- Passes the angle of a tow robot's swivel to an encoder above it.
- Zero is the top face of a hardened 10 mm pilot pin, which turns with the swivel on its axis.
- The pin has an M6 thread 10 mm deep, with a counterbore 6.4 mm wide and 1.2 mm deep at its mouth.
- Two M6 cap screws stand beside the pin on a 20 mm circle. Their heads are 10 mm across and 6 mm high.
- A clamp coupling with a 6 mm bore reaches from 16 to 38 mm up. The encoder's own shaft comes down inside it to 28 mm.
- The torque is only the encoder's friction, but slip would falsify a safety signal.
- Dry, indoors; 150 a year.

The only free way up from the pin is between two screw heads, whose inner edges lie 5 mm from the axis. A body of 8 mm diameter passes them with 1 mm on each side and is still wider than the 6.4 mm counterbore, so its shoulder seats on the pin's face and sets the stub square.

Below the shoulder are 9 mm of M6, most of it threaded; the counterbore takes the thread's run-out. The body rises 15 mm and stops 1 mm short of the coupling. From there a 6 mm journal runs to 25 mm up. It gives the coupling 9 mm to grip and leaves 3 mm to the encoder's shaft.

I turn it at both ends from 303 bar. That steel cuts freely and needs no plating, which would alter the fit of the journal. Thread locker keeps the stub from working loose.

A stub that is round all over gives a tool no hold: it can't be tightened down on the pin's face, nor undone once the thread locker has set. So the body has two milled flats, 7 mm across, from 8 to 15 mm up, where a spanner clears the screw heads by 2 mm.

The model, in CadQuery:

```python
"""Encoder stub. Heights are the robot's: the pin's top face, zero in the brief, lies at z = 604."""

import cadquery as cq

LEAD = 0.5  # lead-in chamfers
YOKE_TOP = 611
YOKE_BOSS_SINK = 7
COUPLING_Z = 620
STUB_D = 8
FLATS, FLATS_UP = 7, 8  # for a spanner: across, and their height over the pin's face, clear of the screw heads
STUB_Z = YOKE_TOP - YOKE_BOSS_SINK - 9


def profile(*steps):
    """Half the section of a turned piece, from (diameter, z) corners."""
    return cq.Workplane("XZ").polyline([(d / 2, z) for d, z in steps]).close()


seat, top = YOKE_TOP - YOKE_BOSS_SINK, COUPLING_Z + 9
stub = profile(
    (0, STUB_Z),
    (4.8, STUB_Z),
    (6, STUB_Z + 0.6),
    (6, seat),
    (STUB_D, seat),
    (STUB_D, COUPLING_Z - 1),
    (6, COUPLING_Z - 1),
    (6, top - LEAD),
    (5, top),
    (0, top),
).revolve(360, (0, 0, 0), (0, 1, 0))

# the flats run out at the body's top; the journal is too slim to be cut
flats = (
    cq.Workplane("XY", origin=(0, 0, seat + FLATS_UP))
    .pushPoints([(0, s * (FLATS + STUB_D) / 2) for s in (-1, 1)])
    .rect(STUB_D, STUB_D)
    .extrude(STUB_D)
)

result = stub.cut(flats)
```
